Two pressure sensors on a dispensing head have thin leads, 2.5 mm thick, that would otherwise hang in front of the pumps. Design the support that leads them round the left side of the pump's mounting plate.

Measure from the plate's front face, lower edge and centre line. The sensors' plugs sit about 64 mm in front and 32 mm below the edge, near the centre line. The plate's left edge is at 42 mm. Two M4 threads in the lower edge are free for you, 13 and 26.5 mm left of centre and 7.5 mm behind the front face. Hold the leads from about 30 mm in front of the face back to the plate, outside its left edge, and stay within 55 mm of the centre line. It should be possible to lay in a lead without unplugging it. Loads are only the leads' own pull. Indoor use, 200 a year, as cheap as possible.

The load is trivial and cost matters, so this is one piece of 2 mm S355, laser cut, bent once and zinc plated. A 13 mm wide foot lies under the plate's edge on two 4.5 mm holes. It turns up 3.3 mm outside the left edge and becomes an arm that reaches 42 mm in front of the face.

The arm's free part starts 2 mm above the foot's upper face, where the inside bend radius ends. Only the 13 mm foot is bent, and the arm stays flat. It has three 5 mm eyes at 19 mm pitch; the leads are tied to the two rear ones. The foremost opens to the front through a 3 mm mouth, so a 2.5 mm lead slips in sideways with its plug on. The front corners are rounded to 3 mm, since hands pass there when the mixer is changed.

The model, in FreeCAD:

```python
"""Sensor bracket."""

import math

import FreeCAD as App
import Part
from FreeCAD import Vector

CLEAR = {2.5: 2.9, 3: 3.4, 4: 4.5, 5: 5.5, 6: 6.6}


def profile(*pieces):
    """A face bounded by lines (two points) and arcs (three points)."""
    edges = [Part.Arc(*p).toShape() if len(p) == 3 else Part.makeLine(*p) for p in pieces]
    return Part.Face(Part.Wire(edges))


EDGE_Y = 7.5
STRIP_T, STRIP_R, STRIP_X, STRIP_IN, STRIP_H, STRIP_FRONT, STRIP_BACK, STRIP_CORNER = 2, 2, -47.3, -7, 17.5, -42, 14, 3
STRIP_HOLES, STRIP_EYES, STRIP_EYE_D, STRIP_EYE_Z, STRIP_MOUTH = (-26.5, -13), (-32, -13, 6), 5, 9.5, 3

DIAG = math.sqrt(0.5)

# L section, with both bend radii about the same centre
bend = Vector(STRIP_X + STRIP_T + STRIP_R, STRIP_BACK, STRIP_R)
outer = STRIP_R + STRIP_T
a = Vector(STRIP_IN, STRIP_BACK, -STRIP_T)
b = Vector(STRIP_IN, STRIP_BACK, 0)
c = bend + Vector(0, 0, -STRIP_R)
d = bend + Vector(-STRIP_R, 0, 0)
e = Vector(STRIP_X + STRIP_T, STRIP_BACK, STRIP_H)
f = Vector(STRIP_X, STRIP_BACK, STRIP_H)
g = bend + Vector(-outer, 0, 0)
h = bend + Vector(0, 0, -outer)
section = profile(
    (a, b),
    (b, c),
    (c, bend + Vector(-STRIP_R * DIAG, 0, -STRIP_R * DIAG), d),
    (d, e),
    (e, f),
    (f, g),
    (g, bend + Vector(-outer * DIAG, 0, -outer * DIAG), h),
    (h, a),
)
strip = section.extrude(Vector(0, -(STRIP_BACK - 1), 0))

# the arm that holds the sensors' leads, with the front eye open to the front
eye_r = STRIP_EYE_D / 2
mouth_y = STRIP_EYES[0] - math.sqrt(eye_r**2 - (STRIP_MOUTH / 2) ** 2)
mouth_low, mouth_high = STRIP_EYE_Z - STRIP_MOUTH / 2, STRIP_EYE_Z + STRIP_MOUTH / 2
corner_y = STRIP_FRONT + STRIP_CORNER
corner_mid = STRIP_CORNER * (1 - DIAG)
p = [
    Vector(STRIP_X, y, z)
    for y, z in (
        (STRIP_BACK, STRIP_R),
        (corner_y, STRIP_R),
        (STRIP_FRONT, STRIP_R + STRIP_CORNER),
        (STRIP_FRONT, mouth_low),
        (mouth_y, mouth_low),
        (mouth_y, mouth_high),
        (STRIP_FRONT, mouth_high),
        (STRIP_FRONT, STRIP_H - STRIP_CORNER),
        (corner_y, STRIP_H),
        (STRIP_BACK, STRIP_H),
    )
]
tab = profile(
    (p[0], p[1]),
    (p[1], Vector(STRIP_X, STRIP_FRONT + corner_mid, STRIP_R + corner_mid), p[2]),
    (p[2], p[3]),
    (p[3], p[4]),
    (p[4], Vector(STRIP_X, STRIP_EYES[0] + eye_r, STRIP_EYE_Z), p[5]),
    (p[5], p[6]),
    (p[6], p[7]),
    (p[7], Vector(STRIP_X, STRIP_FRONT + corner_mid, STRIP_H - corner_mid), p[8]),
    (p[8], p[9]),
    (p[9], p[0]),
)
strip = strip.fuse(tab.extrude(Vector(STRIP_T, 0, 0))).removeSplitter()

for y in STRIP_EYES[1:]:
    strip = strip.cut(Part.makeCylinder(eye_r, STRIP_T, Vector(STRIP_X, y, STRIP_EYE_Z), Vector(1, 0, 0)))
for x in STRIP_HOLES:
    strip = strip.cut(Part.makeCylinder(CLEAR[4] / 2, STRIP_T, Vector(x, EDGE_Y, -STRIP_T)))

result = strip
Part.show(result)
```
